This is the lid of a robot car's body, on which the electronics and an upper deck stand. Places are x across and y toward the rear, in mm from its centre.
- It closes an opening 108 wide and 128 long, on flanges with M3 threads at (±45.5, ±48).
- Four pillars, tapped M3, stand on it at (±40, ±59), where the flanges have notches of 4 mm radius that leave room for screw heads under the lid. The car, 1.3 kg loaded, may be lifted by them.
- A controller board stands 6.5 mm above the lid on M3 screws at (20.3, 19.1), (19.1, -29.1), (-31.8, 14.1) and (-31.8, -13.9).
- A front shelf is screwed down from above with M3 at (±22, -58.5).
- Twelve wires rise from below, behind the controller. Their largest plug measures 18 over its corners, and edges must not cut them.
- Once the lid is on, nobody should have to hold a nut underneath.
- 2,000 a year.

Everything on this lid has to be screwed from above, except the pillars, whose screws go in from below before the lid is fitted. So the shelf and the controller get threads that stay in the sheet: six 4.2 mm holes take two clinch nuts and four clinch spacers 8 mm long, the sheet included. The eight holes for the lid's own screws and the pillars are plain, at 3.4 mm.

A flat plate is enough, since the flanges below stiffen its long edges. It is 1.52 mm 5052 aluminium, laser-cut and anodised. Lifting the car puts only 13 / 4 = 3.2 N on each pillar. At 127.2 mm long it leaves a 0.4 mm seam at each end.

The wires come up through a 25 mm hole at (0, 42). It takes a standard grommet with a 19 mm bore, so the 18 mm plug passes and no wire touches the cut edge.

The part in CadQuery (millimetres):

```python
"""Top plate."""

import cadquery as cq

SHEET = 1.52
M3_CLEAR = 3.4
CLINCH_HOLE = 4.2
BODY_W = 108
SEAM_Y, SEAM_GAP = 64, 0.4
PANEL_L, PANEL_R = 2 * (SEAM_Y - SEAM_GAP), 1
SCREW_X = 45.5
PANEL_SCREW_Y = 48
GROMMET_AT = (0, 42)
GROMMET_HOLE = 25
TRAY_SCREW_X, TRAY_SCREW_Y = 22, -58.5
POST_X = 40
POST_Y = 59
UNO_L = 68.58
UNO_W = 53.34
UNO_Y = -5
UNO_HOLES = ((13.97, 2.54), (15.24, 50.8), (66.04, 7.62), (66.04, 35.56))


def quad(x, y):
    """The four places that mirror (x, y) about both axes."""
    return [(sx * x, sy * y) for sy in (-1, 1) for sx in (-1, 1)]


def on_uno(u, v):
    """A place on the controller, in the robot's x and y: the USB socket points to +x."""
    return UNO_L / 2 - u, UNO_Y + UNO_W / 2 - v


TRAY_SCREWS = [(-TRAY_SCREW_X, TRAY_SCREW_Y), (TRAY_SCREW_X, TRAY_SCREW_Y)]
SPACERS = [on_uno(*hole) for hole in UNO_HOLES]

plate = (
    cq.Workplane("XY")
    .box(BODY_W, PANEL_L, SHEET, centered=(True, True, False))
    .edges("|Z")
    .fillet(PANEL_R)
)
holes = (
    cq.Workplane("XY")
    .pushPoints(quad(SCREW_X, PANEL_SCREW_Y) + quad(POST_X, POST_Y))
    .circle(M3_CLEAR / 2)
    .pushPoints(TRAY_SCREWS + SPACERS)
    .circle(CLINCH_HOLE / 2)
    .pushPoints([GROMMET_AT])
    .circle(GROMMET_HOLE / 2)
    .extrude(SHEET)
)

result = plate.cut(holes)
```
